This frame is the spine of a small teaching robot, 400 a year, used indoors; it holds a cell holder (49 wide, 53 long, 25 mm high) that slides in from the rear onto the servos, whose tops lie 3.75 mm below the frame's underside, and carries the controller as its lid. From the middle of its underside, with y = 0 over the drive axle and rear positive, it meets M3 screws of the servo bracket at x ±29.05, y 2 and -22, two front-plate posts at x ±8.1, y -35.5, each with a 90° cone of 6.2 mm, and the controller at z = 26 with holes at (-21.8, -30), (6.2, -30) and (-26.9, 22) and solder joints 1.4 mm deep. A bar of 4.4 × 12 mm, 10.4 mm high at its left end, crosses at y = 28.2 from z = 9.6 up, a radio screws to the left wall at y = -22.5, z = 15, the wheels leave 80 mm of width, the front plate is pulled rearward with 22 N at z = -24.5, and a hand may lean on the top with 50 N.

The holder leaves rearward and lies on the servos, so the frame has two sides and a front, and no rear wall or floor. I print it upright in PLA. The side walls are 8.5 mm thick because they take the bracket's screws and their nuts, which slide in from inside past two nibs.

The posts meet a tab 30 mm wide and 4 mm thick, countersunk for their cones. The steady pull puts 22 × 24.5 = 540 N mm into it, about 7 MPa at the tab's root and an estimated 11 MPa in the 2.7 mm front wall. Whether PLA bears that for years is to be tested.

The controller's front holes lie right over the front face, so ledges reach 6.5 mm forward under them. The ledges slope steeply and print without support. The top edge is relieved by 2.6 mm round the solder joints. The bar's left slot is 1.6 mm lower than the right one, so it can stop a shoulder.

CAD program (CadQuery, mm):

```python
"""Battery box. A frame round the cell holder, open to the rear; the controller is its lid. z = 0 is its underside."""

import math
import cadquery as cq

M3_HOLE = 3.3
POCKET_AF, POCKET_H = 5.8, 2.6
SEAT_AF = 5.4  # pockets that a nut is pressed into
NIB_GAP, NIB_D, NIB_AT = 5.2, 1.2, 2.2  # two nibs that keep a nut in its slot
WINDOW_GAP = 0.3  # round servo cases, the cell holder and the battery bar
LEAD_IN, LAYER = 0.4, 0.2
SERVO_OFFSET = 10.0  # shaft to the middle of the case
BRACKET_X = (24.8, 37.9)
BRACKET_SCREW_PITCH = 24.0
BOX_Z, BOX_H, BOX_HALF, BOX_FRONT, BOX_REAR = 45.5, 26.0, 33.3, -30.0, 32.5
BOX_INSIDE, BOX_FRONT_T = BRACKET_X[0], 2.7
WALL_X = (BOX_HALF + BOX_INSIDE) / 2
BOX_NUT_Z = 3.6
TAB_HALF, TAB_FRONT, TAB_T, TAB_FLOOR = 15.0, -40.2, 4.0, 2.0
LEDGES_X, LEDGE_OUT, LEDGE_FACE, LEDGE_H = ((-BOX_HALF, -17.0), (-2.0, 11.0)), 6.5, 5.0, 16.0
PIN_RELIEF = 2.6  # room for the solder joints under the controller
BOARD_NUT_DEPTH, BOARD_BOSS = 2.0, 8.2
BAR_T = 4.4
BAR_H = 12.0
BAR_Z = BOX_Z + 9.6
BAR_PLAY = 0.4
BAR_STEP = 1.6
HOLDER_L = 53.0
HOLDER_Y = BOX_FRONT + BOX_FRONT_T + HOLDER_L / 2
BAR_Y = HOLDER_Y + HOLDER_L / 2 + WINDOW_GAP + BAR_T / 2
POST_X = 8.1
POST_Y = -35.5
SPIGOT_D = 6.2
SPIGOT_PLAY = 0.1
UNO_AT = (-29.4, 36.0, BOX_Z + BOX_H)
UNO_SCREWS, UNO_SPARE_HOLE = [(66.04, 7.62), (66.04, 35.56), (13.97, 2.54)], (15.24, 50.8)
SERIAL_L = 6.0
RADIO_Y = -22.5
RADIO_Z = 60.5
RADIO_W = 16.0
RADIO_MOUTH = 30.5
SIDES = (-1, 1)
UP = (0, 0, 1)
DOWN = (0, 0, -1)
LEFT = (1, 0, 0)
REAR = (0, 1, 0)


def both(half, middle=0.0):
    return middle - half, middle + half


def block(xs, ys, zs):
    """A box between two values on each axis."""
    spans = (xs, ys, zs)
    return cq.Workplane(origin=tuple(a for a, b in spans)).box(*(b - a for a, b in spans), centered=False)


def nut_slot(centre, way, length, height):
    """A nut slides in against `way` and clicks past two nibs, which keep it under its screw; centre is on the slot's floor."""
    plane = cq.Plane(centre, way, UP)
    corner = POCKET_AF / math.sqrt(3)
    shape = [(-corner, 0), (-corner / 2, -POCKET_AF / 2), (length, -POCKET_AF / 2), (length, POCKET_AF / 2), (-corner / 2, POCKET_AF / 2)]
    nibs = (
        cq.Workplane(plane)
        .pushPoints([(NIB_AT, y) for y in both((NIB_GAP + NIB_D) / 2)])
        .circle(NIB_D / 2)
        .extrude(height)
    )
    slot = cq.Workplane(plane).polyline(shape).close().extrude(height).cut(nibs)

    # Where a hole starts in a ceiling: a slot and a square, one layer each, so that every bead bridges from wall to wall
    bridge = cq.Workplane(plane).workplane(offset=height).rect(M3_HOLE, POCKET_AF).extrude(LAYER)
    square = cq.Workplane(plane).workplane(offset=height).rect(M3_HOLE, M3_HOLE).extrude(2 * LAYER)
    return slot.union(bridge).union(square)


def nut_seat(mouth, depth):
    """A hexagon that a nut is pressed into, with a lead-in; the plane's z points into the piece."""
    seat_d, mouth_d = (2 * af / math.sqrt(3) for af in (SEAT_AF, POCKET_AF))
    seat = cq.Workplane(mouth).polygon(6, seat_d).extrude(depth)
    lead_in = (
        cq.Workplane(mouth)
        .polygon(6, mouth_d)
        .workplane(offset=LEAD_IN)
        .polygon(6, seat_d)
        .loft(combine=False)
    )
    return seat.union(lead_in)


def uno_point(u, v):
    return UNO_AT[0] + v, UNO_AT[1] - u


BRACKET_SCREWS_Y = both(BRACKET_SCREW_PITCH / 2, -SERVO_OFFSET)

inner_front, relief_z = BOX_FRONT + BOX_FRONT_T, (BOX_H - PIN_RELIEF, BOX_H)
screws = [uno_point(*hole) for hole in UNO_SCREWS]
box = (
    block(both(BOX_HALF), (BOX_FRONT, BOX_REAR), (0, BOX_H))
    .cut(block(both(BOX_INSIDE), (inner_front, BOX_REAR), (0, BOX_H)))
    .edges("|Z")
    .edges(">Y")
    .chamfer(0.6)
)

# Tab for the base's posts
tab = block(both(TAB_HALF), (TAB_FRONT, BOX_FRONT), (0, TAB_T)).edges("|Z").edges("<Y").fillet(2.5)
underside = cq.Workplane(cq.Plane((0, 0, 0), LEFT, DOWN))
tab = (
    tab.copyWorkplane(underside)
    .pushPoints([(x, -POST_Y) for x in both(POST_X)])
    .cskHole(M3_HOLE, SPIGOT_D + SPIGOT_PLAY, 90)
)
for x in both(POST_X):
    tab = tab.cut(nut_seat(cq.Plane((x, POST_Y, TAB_T), LEFT, DOWN), TAB_T - TAB_FLOOR))
box = box.union(tab)

# Ledges under the controller's front screws
ledge = [(BOX_FRONT, BOX_H), (BOX_FRONT - LEDGE_OUT, BOX_H), (BOX_FRONT - LEDGE_OUT, BOX_H - LEDGE_FACE), (BOX_FRONT, BOX_H - LEDGE_H)]
for x0, x1 in LEDGES_X:
    box = box.union(
        cq.Workplane("YZ", origin=(x0, 0, 0))
        .polyline(ledge)
        .close()
        .extrude(x1 - x0)
        .edges("|X")
        .edges("<Y")
        .edges("<Z")
        .fillet(6)
    )

# Corbels under its rear holes; they end short of the battery bar
rear_y = (screws[2][1] - BOARD_BOSS / 2, BAR_Y - BAR_T / 2 - 2 * WINDOW_GAP)
for side, out, ys in ((-1, 1.7, rear_y), (1, 4.0, (uno_point(*UNO_SPARE_HOLE)[1] - 2, rear_y[1]))):
    corbel = [(BOX_INSIDE, BOX_H), (BOX_INSIDE - out, BOX_H), (BOX_INSIDE - out, BOX_H - 4.6 + out), (BOX_INSIDE, BOX_H - 4.6)]
    box = box.union(
        cq.Workplane("XZ", origin=(0, ys[0], 0))
        .polyline([(side * x, z) for x, z in corbel])
        .close()
        .extrude(ys[0] - ys[1])
    )

# Reliefs for the solder joints
relief_x = (UNO_AT[0] + 0.8, -BOX_INSIDE)
for xs, ys in (
    ((relief_x[0], screws[0][0] - BOARD_BOSS / 2), (BOX_FRONT + 1.1, inner_front)),
    (relief_x, (inner_front, rear_y[0])),
    (relief_x, (screws[2][1] + BOARD_BOSS / 2, BOX_REAR - 1.4)),
    ((LEDGES_X[0][1], screws[1][0] - BOARD_BOSS / 2), (BOX_FRONT - 1.5, inner_front)),
    ((screws[1][0] + BOARD_BOSS / 2, BOX_INSIDE - 1.5), (BOX_FRONT + 1.1, inner_front)),
):
    box = box.cut(block(xs, ys, relief_z))

# Captive nuts for the controller and the servo brackets
for (x, y), way in zip(screws, (REAR, REAR, LEFT)):
    box = box.cut(cq.Workplane(origin=(x, y, BOX_H)).circle(M3_HOLE / 2).extrude(-BOARD_NUT_DEPTH))
    box = box.cut(nut_slot((x, y, BOX_H - BOARD_NUT_DEPTH - 3), way, 4, 3))
for side in SIDES:
    for y in BRACKET_SCREWS_Y:
        box = box.cut(cq.Workplane(origin=(side * WALL_X, y, 0)).circle(M3_HOLE / 2).extrude(8))
        box = box.cut(nut_slot((side * WALL_X, y, BOX_NUT_Z), (-side, 0, 0), BOX_HALF - WALL_X, POCKET_H))

# Slots for the battery bar, each with a lead-in at its right end; the left one is lower and stops the shoulder
slot_w = BAR_T + 2 * WINDOW_GAP
for mouth, height in ((-BOX_HALF, BAR_H + BAR_PLAY), (BOX_INSIDE, BAR_H - BAR_STEP + BAR_PLAY)):
    middle = (mouth, BAR_Y, BAR_Z - BOX_Z + height / 2)
    slot = cq.Workplane("YZ", origin=middle).rect(slot_w, height).extrude(BOX_HALF - BOX_INSIDE)
    lead_in = (
        cq.Workplane("YZ", origin=middle)
        .rect(slot_w + 2 * LEAD_IN, height + 2 * LEAD_IN)
        .workplane(offset=LEAD_IN)
        .rect(slot_w, height)
        .loft(combine=False)
    )
    box = box.cut(slot).cut(lead_in)

# Nut pocket and shelf for the Bluetooth module
radio = (BOX_INSIDE, RADIO_Y, RADIO_Z - BOX_Z)
box = box.cut(cq.Workplane("YZ", origin=radio).circle(M3_HOLE / 2).extrude(BOX_HALF - BOX_INSIDE))
box = box.cut(nut_seat(cq.Plane(radio, UP, LEFT), POCKET_H + 0.2))
box = box.union(
    block((BOX_HALF, BOX_HALF + 2), (RADIO_Y, RADIO_Y + RADIO_MOUTH - SERIAL_L), (0, RADIO_Z - BOX_Z - RADIO_W / 2 - 0.4))
)

result = box
```
